A navigation lidar stands on top of a driverless truck and must be set level to 0.1° by hand, then stay there through years of vibration. This piece sits between the lidar and a fixed mount. x and y run from the lidar's axis.

- Lidar: 106 mm square, 0.95 kg, flat underneath, with four M5 threads 10 mm deep at x ±38, y ±24.
- Its plug, 16 mm across, points down in the middle.
- Mount: 116 mm square, with 6.6 mm holes at (−42, −46), (42, −46) and (0, 46), and a cable hole in the middle.
- Between lidar and mount there are 24 mm.
- Nothing should stand out beyond the mount by more than 5 mm.
- 200 a year.

Three points define a plane, so the plate stands on three M6 studs in its own threads, over the mount's holes. Nuts above and below the mount set each one. The studs are 92 mm apart front to back, so one turn of the nuts on the single stud, 1 mm, tilts the lidar by 0.6°. Each stud of the pair is 76 mm from the line through the other two, so a turn there gives 0.75°. An eighth of a turn on any stud stays within the 0.1° asked for.

Aluminium 6061-T6, 8 mm thick, gives the studs eight turns of thread and leaves 16 mm below for screw heads and nuts. The threads run right through and the studs end flush, so the lidar sits flat. Medium thread lock holds the studs in the plate, so that they neither turn with the nuts nor work loose.

The plate is 116 mm square like the mount, with 10 mm corners. Four 5.5 mm holes take the lidar's screws from below, and a 22 mm hole passes the plug. It is laser cut, drilled, tapped and anodised black.

The part in CadQuery (millimetres):

```python
"""Levelling plate."""

import cadquery as cq

CLEAR = {3: 3.4, 4: 4.5, 5: 5.5, 6: 6.6, 8: 9, 10: 11, 12: 13.5, 16: 17.5, 20: 22}  # clearance holes, ISO 273 medium

CABLE_HOLE = 22
LIDAR_PLATE = 116
LIDAR_PLATE_T = 8
LEVEL_STUDS = [(-42, -46), (42, -46), (0, 46)]

result = (
    cq.Workplane("XY")
    .rect(LIDAR_PLATE, LIDAR_PLATE)
    .extrude(LIDAR_PLATE_T)
    .edges("|Z")
    .fillet(10)
    .faces(">Z")
    .workplane(origin=(0, 0, LIDAR_PLATE_T))
    .hole(CABLE_HOLE)
    .faces(">Z")
    .workplane(origin=(0, 0, LIDAR_PLATE_T))
    .pushPoints(LEVEL_STUDS)
    .hole(6)
    .faces(">Z")
    .workplane(origin=(0, 0, LIDAR_PLATE_T))
    .rarray(2 * 38, 2 * 24, 2, 2)
    .hole(CLEAR[5])
)
```
